- Closes the open end of a sheet-metal cover over a heated extruder barrel, beside and above the barrel, to keep hands off the heaters, at up to 350 °C. One is needed at each end of the row of covers: 80 a year.
- Datum: the barrel's axis; y across, z up.
- Inside, the cover is 154 mm wide. Its sides are upright from z −75 to 65.6; the roof then slopes in to a flat 91 mm wide at z 96. The bends have 2 mm inside radius.
- The barrel's flange, 104 mm square, stands in this end. It slides lengthwise by up to 2.9 mm as the barrel heats, while the cover stays still.
- The cover rests on two rails. Their upright lips, at y ±73 to ±75, run through this end and reach up to z −61.
- The cover is lifted straight up by hand, with the barrel in place.

The end has to fill the space between cover and flange, yet lift away with the cover. So it is an arch, open at the bottom, which comes up over the flange.

The opening is 108 mm wide and reaches to z 54. That leaves 2 mm beside and above the flange: the barrel can slide through without rubbing, and a finger cannot pass. Two legs 23 mm wide remain, under a bridge 42 mm high. The legs stop at z −55, 6 mm above the rails' lips.

The outer edge follows the inside of the cover, with 2 mm radii at the bends, so the plate fits into the cover's end and is welded there. It carries no load, and 1 mm sheet is enough. Stainless steel 304 stands the heat without paint, which would burn. The plate is laser-cut flat and passivated together with the cover.

The part in build123d (millimetres):

```python
"""Cover end."""

from functools import cache
from build123d import *

X, Y, Z = Vector(1, 0, 0), Vector(0, 1, 0), Vector(0, 0, 1)
CUT = Mode.SUBTRACT


def about(size, middle=0):
    return middle - size / 2, middle + size / 2


FLANGE = 104
COVER_W = 156
COVER_LOW = -75
COVER_EAVE = 66
COVER_RIDGE = 92
COVER_TOP = 97
COVER_SHEET = 1


def across(x):
    """Sketch plane (y, z) at x; it extrudes toward +x."""
    return Plane.YZ.offset(x)


def side(y):
    """Sketch plane (x, z) at y; it extrudes toward -y."""
    return Plane.XZ.offset(-y)


def level(z):
    return Plane.XY.offset(z)


def prism(points, plane, amount, mode=Mode.ADD, r=0):
    """Extrudes an outline. A corner's third number, or else r, is its radius."""
    with BuildSketch(plane) as sketch:
        flat = [p[:2] for p in points]
        area = sum(a[0] * b[1] - a[1] * b[0] for a, b in zip(flat, flat[1:] + flat[:1]))
        Polygon(*(flat if area > 0 else flat[::-1]), align=None)
        for p in points:
            if radius := (p[2] if len(p) > 2 else r):
                fillet(sketch.vertices().sort_by_distance((p[0], p[1], 0))[0], radius)
    extrude(sketch.sketch, amount, dir=plane.z_dir, mode=mode)


def block(x, y, z, mode=Mode.ADD, r=0, along=Z):
    """A block between three pairs of limits, its edges along one axis rounded by r."""
    (u, v, w), plane, way = ((y, z, x), across, 1) if along == X else ((x, z, y), side, -1) if along == Y else ((x, y, z), level, 1)
    with BuildSketch(plane(min(w) if way > 0 else max(w))) as sketch:
        with Locations((sum(u) / 2, sum(v) / 2)):
            size = abs(u[1] - u[0]), abs(v[1] - v[0])
            RectangleRounded(*size, r) if r else Rectangle(*size)
    extrude(sketch.sketch, abs(w[1] - w[0]), mode=mode)


def cover_outline(inset=0):
    w, ridge, lean = COVER_W / 2 - inset, COVER_RIDGE / 2, 0.4 * inset
    return [(w, COVER_LOW), (w, COVER_EAVE - lean), (ridge - lean, COVER_TOP - inset), (lean - ridge, COVER_TOP - inset), (-w, COVER_EAVE - lean), (-w, COVER_LOW)]


@cache
def make_cover_end():
    with BuildPart() as part:
        prism(cover_outline(COVER_SHEET), across(0), COVER_SHEET, r=2)
        block((0, COVER_SHEET), about(COVER_W), (COVER_LOW, COVER_LOW + 20), CUT)
        block((0, COVER_SHEET), about(FLANGE + 4), (COVER_LOW, FLANGE / 2 + 2), CUT)
    return part.part


result = make_cover_end()
```
